Inside a router's power supply, the converter's 12 V output has to reach the supply's circuit board. The link carries 44 A without a break when the other supply is dead, in air of up to 60 °C.

Each link joins two M4 terminals, 21.5 mm apart and level with each other: a round one of 9 mm on the converter and a 10 mm square one on the board. Both parts are screwed down before the link goes on, so expect the spacing to be up to 0.4 mm out. The M4 screws have spring washers 9 mm across. Plus and minus run side by side, 17 mm apart between centrelines, and must keep at least 3 mm of air between them. There are two links to a supply and two supplies to a chassis: 12,000 a year.

Over 21.5 mm a flat bar is shorter and surer than a cable with two crimped lugs. I make it of copper, 12 mm wide and 2 mm thick. The narrowest place is beside a screw hole, (12 - 4.5) x 2 = 15 mm², where 44 A gives 2.9 A/mm². The bar itself loses about 0.03 W, so it adds no heat worth counting in the warm air.

The width covers the 9 mm washers and both terminals, and leaves 5 mm between plus and minus.

The 4.5 mm holes have 0.25 mm of play round each M4 screw, 0.5 mm between the two, which takes up the 0.4 mm of error without loading the board's solder joint.

A compound die pierces and blanks it in one stroke. It is tumbled to take off the burrs, which would spoil the contact, and tinned against oxide. The corners have a 2 mm radius. Both poles use the same part, either way up.

The model, in FreeCAD:

```python
"""Busbar. From a terminal of the converter to one of the card."""

import FreeCAD as App
import Part
from FreeCAD import Vector

CLEAR = {3: 3.4, 4: 4.5}
CONVERTER_AT = (-24, 394)
TERMINAL_X = 57.5
BAR_X = (CONVERTER_AT[0] + TERMINAL_X, 55)
BAR_W = 12
BAR_T = 2

span = BAR_X[1] - BAR_X[0]
length = span + BAR_W
bar = Part.makeBox(length, BAR_W, BAR_T, Vector(-length / 2, -BAR_W / 2, 0))
upright = [e for e in bar.Edges if abs(e.tangentAt(e.FirstParameter).z) > 0.9]
bar = bar.makeFillet(BAR_T, upright)

holes = [
    Part.makeCylinder(CLEAR[4] / 2, BAR_T + 2, Vector(x, 0, -1))
    for x in (-span / 2, span / 2)
]
bar = bar.cut(holes)

result = bar
Part.show(result)
```
